A small belt drive on the side of a robot's wrist runs under a cast cover, and the joint between cover and housing must keep out water jets and dust. With the first shaft as origin and the second at x 76.3 mm, the cover's 4 mm wide rim follows arcs of 44 mm and 36 mm radius round the two shafts and the tangents between them; its M4 screws are at (−29, ±24), (24, ±32.5) and (98, ±20), and the faces close to 0.8 mm. Inside, a 54 mm sleeve at the first shaft, a 48 mm flange at the second and a tensioner from x 37 to 49, reaching y 30.1, stand up through the joint; 1,000 are needed each year.

I cut the gasket from 1 mm nitrile sheet, which the joint squeezes by a fifth to 0.8 mm. A steel-rule die makes outline, opening and holes in one stroke.

The outside follows the cover's rim. The screws stand inside that rim, so a band only as wide as the 4 mm wall would miss them. I carry the rubber inward round all six 4.5 mm holes, and no strip beside a hole is narrower than about 1.5 mm.

The opening is a single one. It clears the 54 mm sleeve and the 48 mm flange by about 1 mm, so the rubber can't rub on either. A notch on one side, from x 34 to 52 and out to y 32, makes room for the tensioner. About 6.7 mm of rubber remains outside it, still more than the rim's width.

The part in FreeCAD (millimetres):

```python
"""Belt gasket."""

import math

import FreeCAD as App
import Part
from FreeCAD import Vector


def polar(r, angle, about=(0, 0)):
    return about[0] + r * math.cos(math.radians(angle)), about[1] + r * math.sin(math.radians(angle))


CLEAR = {3: 3.4, 4: 4.5, 5: 5.5, 6: 6.6, 8: 9, 10: 11, 12: 13.5, 20: 22}
BELT_PITCH, BELT_TEETH, WHEEL_TEETH = 3, 81, 30  # HTD 243-3M-9
CROSS_X = (BELT_TEETH - WHEEL_TEETH) * BELT_PITCH / 2 - 0.2  # the shortest belt goes on; the idler takes up the rest
BELT_ARM = [(0, 0, 44), (CROSS_X, 0, 36)]
BELT_COVER_HOLES = [(x, side * y) for x, y in ((-29, 24), (24, 32.5), (98, 20)) for side in (1, -1)]
BELT_GASKET_THICK = 1
BELT_GASKET_WAY = [(-28, -29, 26), (CROSS_X + 25, -25, 24.5), (CROSS_X + 25, 25, 24.5), (52, 26, 2), (52, 32, 2), (34, 32, 2), (34, 27, 2), (-28, 29, 26)]


def outline(points):
    """A closed face through the points; the third number rounds that corner."""
    corners = []
    for k, (x, y, radius) in enumerate(points):
        corner = Vector(x, y, 0)
        before = (Vector(*points[k - 1][:2], 0) - corner).normalize()
        after = (Vector(*points[(k + 1) % len(points)][:2], 0) - corner).normalize()
        half = before.getAngle(after) / 2
        trim = radius / math.tan(half)
        middle = (before + after).normalize() * (radius / math.sin(half) - radius)
        corners.append((corner + before * trim, corner + middle, corner + after * trim))
    edges = []
    for a, b in zip(corners, [*corners[1:], corners[0]]):
        edges.append(Part.Arc(*a).toShape())
        edges.append(Part.LineSegment(a[2], b[0]).toShape())
    return Part.Face(Part.Wire(edges))


def wrap(circles):
    """A band round circles (x, y, radius), given anticlockwise: each circle with the angles at which the band meets and leaves it."""
    ways = [math.degrees(math.atan2(b[1] - a[1], b[0] - a[0]) - math.acos((a[2] - b[2]) / math.dist(a[:2], b[:2]))) for a, b in zip(circles, [*circles[1:], circles[0]])]
    return [(circle, ways[k - 1], ways[k]) for k, circle in enumerate(circles)]


def hull(circles):
    """A face of arcs and tangents round the circles."""
    edges = []
    for (a, meets, leaves), b in zip(wrap(circles), [*circles[1:], circles[0]]):
        sweep = (leaves - meets) % 360
        start, middle, end = [Vector(*polar(a[2], angle, a), 0) for angle in (meets, meets + sweep / 2, leaves)]
        edges.append(Part.Arc(start, middle, end).toShape())
        edges.append(Part.LineSegment(end, Vector(*polar(b[2], leaves, b), 0)).toShape())
    return Part.Face(Part.Wire(edges))


def round_holes(points, d):
    return [Part.makeCylinder(d / 2, BELT_GASKET_THICK, Vector(x, y, 0)) for x, y in points]


up = Vector(0, 0, BELT_GASKET_THICK)
gasket = hull(BELT_ARM).extrude(up)
for hole in round_holes(BELT_COVER_HOLES, CLEAR[4]):
    gasket = gasket.cut(hole)
gasket = gasket.cut(outline(BELT_GASKET_WAY).extrude(up))

result = gasket
Part.show(result)
```
